Two pins carry a 250 kg chain hoist under its trolley. Both are the same, so we need 4,000 a year.

Each pin passes through a steel bracket 8 mm thick, which stands between two cast aluminium lugs of the hoist's housing. From the bracket's mid-plane the lugs reach from 4.5 to 19 mm on each side. The holes are 10 mm in the lugs and 10.2 mm in the bracket. On the outer face of the rear lug a small ledge stands out by 2.6 mm; its top lies 5.7 mm below the pin's axis.

The more heavily loaded pin carries 2,530 N. That is its share of the hoist's weight and of a pull of 1.6 times the rated load. The trolley is pushed about and bumps into stops, and the pin must neither work its way out nor turn. It goes in from the rear as the last step of assembly, and comes out again when hoist and trolley are parted. Dust and water jets reach it.

Hoist and load hang on two of these pins, so I take 42CrMo4 bar, quenched and tempered, turn it and zinc-plate it.

The shank is 9.9 mm, to slide into the lugs' 10 mm holes. In double shear it sees 2,530 / (2 x 77 mm²) = 16 N/mm². Bending counts for more. If each lug bears at its middle, the moment is 1,265 N x 9.75 mm = 12.3 N m, or 129 N/mm², which this steel carries with a wide margin.

A head of 14 x 2.5 mm stops the pin at the rear lug. A flat is milled on it 5.2 mm from the axis, and lies 0.5 mm above the ledge. The head's full radius is 7 mm, so the ledge stops it from turning.

The lugs span 38 mm. Just beyond them a groove, 0.7 mm wide and 8 mm across at its floor, takes a spring safety clip, which is put on and off by hand. The pin ends 4.5 mm past the lug, with a 0.7 mm chamfer to lead it in.

The model, in build123d:

```python
"""Suspension pin. With a groove for its spring clip.

z = 0 is the underside of its head, at the rear lug's outer face, 19 from the bracket's mid-plane; z runs toward the clip, and -y is down.
"""

from build123d import *

PIN_D = 10
PIN_HEAD = (14, 2.5)
PIN_FLAT = 5.2
CLIP_GROOVE, PIN_END = (0.2, 0.9), 4.5  # of a pin, beyond what it holds
LUG_Y = (4.5, 19)


def outline(corners):
    """A polygon of (u, v) or (u, v, corner radius)."""
    points = [c[:2] for c in corners]
    if sum(a[0] * b[1] - b[0] * a[1] for a, b in zip(points, points[1:] + points[:1])) < 0:
        points.reverse()
    with BuildSketch() as flat:
        Polygon(*points, align=None)
        for u, v, *radius in corners:
            if radius and radius[0]:
                fillet(flat.vertices().sort_by_distance((u, v, 0))[0], radius[0])
    return flat.sketch


def block(x, y, z, mode=Mode.ADD):
    with Locations((sum(x) / 2, sum(y) / 2, sum(z) / 2)):
        Box(abs(x[1] - x[0]), abs(y[1] - y[0]), abs(z[1] - z[0]), mode=mode)


def turn(*profile, mode=Mode.ADD):
    """Revolves a profile of (diameter, z) or (diameter, z, corner radius) about z."""
    revolve(Plane.XZ * outline([(d / 2, *rest) for d, *rest in profile]), Axis.Z, mode=mode)


def shaft(start, *steps, bore=0, edge=0.5, mouth=0, reliefs=(), leads=()):
    """Turns steps of (diameter, end), with both ends chamfered; the shoulders at reliefs get an undercut DIN 509 E, those at leads a lead-in."""
    (first, _), (last, end) = steps[0], steps[-1]
    profile = [(bore, start + mouth), (bore + 2 * mouth, start), (first - 2 * edge, start), (first, start + edge)]
    for (before, z), (after, _) in zip(steps, steps[1:]):
        small, large, way = min(before, after), max(before, after), 1 if after > before else -1
        root = [(small, z - 2 * way), (small - 0.4, z - 1.2 * way), (small - 0.4, z, 0.4)] if z in reliefs else [(small, z)]
        rim = [(large - 0.8, z), (large, z + 1.1 * way)] if z in leads else [(large, z)]
        profile += (root + rim)[::way]
    profile += [(last, end - edge), (last - 2 * edge, end), (bore + 2 * mouth, end), (bore, end - mouth)]
    turn(*dict.fromkeys(profile))


(head, thick), grip, shank = PIN_HEAD, 2 * LUG_Y[1], PIN_D - 0.1
with BuildPart() as part:
    shaft(-thick, (head, 0), (shank, grip + CLIP_GROOVE[0]), (PIN_D - 2, grip + CLIP_GROOVE[1]), (shank, grip + PIN_END), edge=0.7)
    block((-head, head), (-head, -PIN_FLAT), (-thick, 0), Mode.SUBTRACT)  # the flat lies 0.5 above a ledge of the housing

result = part.part
```
